A plastic battery case sits on the outside of a coated steel panel, and the joint between them must keep out dust and splashes to IP54. From the centre of the case, its 72 mm square body passes through a 73 mm square opening with 6 mm corners, and its 4 mm thick flange measures 88 mm across by 104 mm high with 6 mm corners. M4 screws pass at (±35, ±46) and (0, ±46) mm, so each long side has no screw for 92 mm and the flange must not be bowed; the yearly need is 1,500.

The difficulty is the 92 mm of flange without a screw. Solid rubber would need more force there than a 4 mm plastic flange can pass on without bowing. Closed-cell foam closes under a light load and doesn't soak up water.

The sheet is 1.5 mm thick and is meant to be pressed to 1 mm, a third of its height, which takes up unevenness in coating and flange. Nothing in the joint stops the flange there, and screws tightened hard would crush the foam beside them and bow the flange. They are therefore tightened evenly, only until the gap between panel and flange is 1 mm, and a nylon patch on their threads holds them there; liquid threadlocker could crack the plastic flange. The two at mid-width also hold the case's lid, so they come out when cells are changed and are then set to the same gap again. The outline follows the flange, so no edge sticks out. The 73 mm opening matches the panel's and leaves a band 7.5 mm wide at the sides and 15.5 mm above and below. Six 4.5 mm holes clear the M4 screws.

A steel-rule die cuts outline, opening and holes in one stroke.

The part in CadQuery (millimetres):

```python
"""Battery seal."""

import cadquery as cq

FOAM_SHEET = 1.5
CLEAR = {3: 3.4, 4: 4.5, 5: 5.5, 6: 6.6, 8: 9, 10: 11, 12: 13.5, 16: 18, 20: 22}


def grid(du, dv):
    return [(i * du / 2, j * dv / 2) for i in (-1, 1) for j in (-1, 1)]


def centred(du, dv, r):
    return cq.Sketch().rect(du, dv).vertices().fillet(r)


BATTERY_W = 72
BATTERY_FLANGE = centred(88, 104, 6)
BATTERY_SCREWS, CELL_LID_SCREWS = grid(70, 92), [(0, 92 / 2), (0, -92 / 2)]  # the last two, at mid-width, also hold the case's lid, which comes off while the other four hold the case

opening = cq.Workplane("XY").placeSketch(centred(BATTERY_W + 1, BATTERY_W + 1, 6)).extrude(FOAM_SHEET)

seal = (
    cq.Workplane("XY")
    .placeSketch(BATTERY_FLANGE)
    .extrude(FOAM_SHEET)
    .cut(opening)
    .faces(">Z")
    .workplane(origin=(0, 0, 0))
    .pushPoints(BATTERY_SCREWS + CELL_LID_SCREWS)
    .hole(CLEAR[4])
)

result = seal
```
